Inside a robot's wrist, a short shaft carries the drive of the last axis from a belt pulley to a mitre gear. Distances are along its axis from the point where the two gears' axes cross.

- Mitre gear: bore 10, back face at 28, with a 3 mm cross pin through its hub at 23.5. The mating gear's shaft comes in at a right angle, so nothing may reach nearer than 11.
- Two ball bearings, 12 × 28 × 8, of C3 clearance, at 41.3 to 49.3 and 65.3 to 73.3, with a loose spacer between. Their inner rings must be fast on the shaft.
- Pulley: bore 12, from 78 to 101.7, driven by a 4 × 4 × 16 key.
- Torque 1.1 N m at peak, at 4,000 rpm. The gear's thrust pushes toward the pulley.

One per robot, 300 a year.

Everything slides on from one of two ends, so the shaft steps down both ways from a collar. I turn it from C45.

The collar is 16 across, from 28 to 41.3. The gear's back rests on one side of it and the first bearing on the other, so thrust passes straight from gear to inner ring. The bearings' seat is ground to 12.01, a light press. The press holds both rings in place, with the spacer between; a circlip in a groove at 73.3, with 0.1 of play, keeps them from creeping off.

Beyond the groove the shaft drops to 11.97, so the bearings pass freely and the pulley slides on. The keyway is 16 long, centred at 90, inside the pulley's length. The shaft ends at 102.

The gear's end is 9.97 across and stops at 11.5, clear of the mating shaft. A 3 mm cross hole takes the pin: 1.1 N m across 10 mm is 110 N on each side. Torsion at this hole, the weakest section, is about 8 MPa.

CAD program (CadQuery, mm):

```python
"""Bevel shaft."""

import cadquery as cq

LEAD_IN = 0.6  # chamfer at seats, spigots and shaft ends
PILOT_PLAY = 0.03  # off the diameter of each spigot
PRESS = 0.01
SHIM = 0.3
WRIST_HALF = 47
SHAFT_BEARING = (12, 28, 8)
HUB_LENGTH = 29
SHAFT_SPACER = (12.1, 16, 16)
HUB_SHOULDER = 3
MITRE_BACK = 28
MITRE_BORE = 10
MITRE_PIN = 3
MITRE_PIN_Z = 23.5
SHAFT_END, SHAFT_KEY, CIRCLIP = 102, (4, 16, 90), (11.5, 1.1)

HUB_AT = WRIST_HALF + SHIM


def key_top(shaft, key):
    """From the axis to the back of a DIN 6885 key."""
    return (shaft + key - 1) / 2


HUB_FLOOR = HUB_LENGTH - HUB_SHOULDER
SHAFT_BEARING_Z = (HUB_FLOOR - 2 * SHAFT_BEARING[2] - SHAFT_SPACER[2], HUB_FLOOR - SHAFT_BEARING[2])
GEAR_NOSE, COLLAR_D, CLIP_Z = 11.5, 16, HUB_AT + HUB_FLOOR  # nose and clip: along the axis, from where the gears' axes cross; collar: its diameter
BEVEL_SHAFT_PROFILE = [
    (0, GEAR_NOSE), (MITRE_BORE - PILOT_PLAY, GEAR_NOSE), (MITRE_BORE - PILOT_PLAY, MITRE_BACK), (COLLAR_D, MITRE_BACK), (COLLAR_D, HUB_AT + SHAFT_BEARING_Z[0]),
    (SHAFT_BEARING[0] + PRESS, HUB_AT + SHAFT_BEARING_Z[0]), (SHAFT_BEARING[0] + PRESS, CLIP_Z), (CIRCLIP[0], CLIP_Z), (CIRCLIP[0], CLIP_Z + CIRCLIP[1]),
    (SHAFT_BEARING[0] - PILOT_PLAY, CLIP_Z + CIRCLIP[1]), (SHAFT_BEARING[0] - PILOT_PLAY, SHAFT_END), (0, SHAFT_END),
]
KEY_SEAT = key_top(SHAFT_BEARING[0], SHAFT_KEY[0]) - SHAFT_KEY[0]

# turned body, with lead-ins at both ends and on the collar
shaft = (
    cq.Workplane("XZ")
    .polyline([(d / 2, z) for d, z in BEVEL_SHAFT_PROFILE])
    .close()
    .revolve(360, (0, 0), (0, 1))
    .faces("<Z or >Z")
    .edges()
    .chamfer(LEAD_IN)
    .edges("%CIRCLE")
    .edges(cq.selectors.RadiusNthSelector(-1))
    .chamfer(LEAD_IN)
)

# cross hole for the mitre gear's pin
pin_hole = (
    cq.Workplane("YZ", origin=(0, 0, MITRE_PIN_Z))
    .circle(MITRE_PIN / 2)
    .extrude(MITRE_BORE / 2, both=True)
)

# keyway
keyway = (
    cq.Workplane("YZ", origin=(KEY_SEAT, 0, SHAFT_KEY[2]))
    .slot2D(SHAFT_KEY[1], SHAFT_KEY[0], 90)
    .extrude(SHAFT_KEY[0])
)

result = shaft.cut(pin_hole).cut(keyway)
```
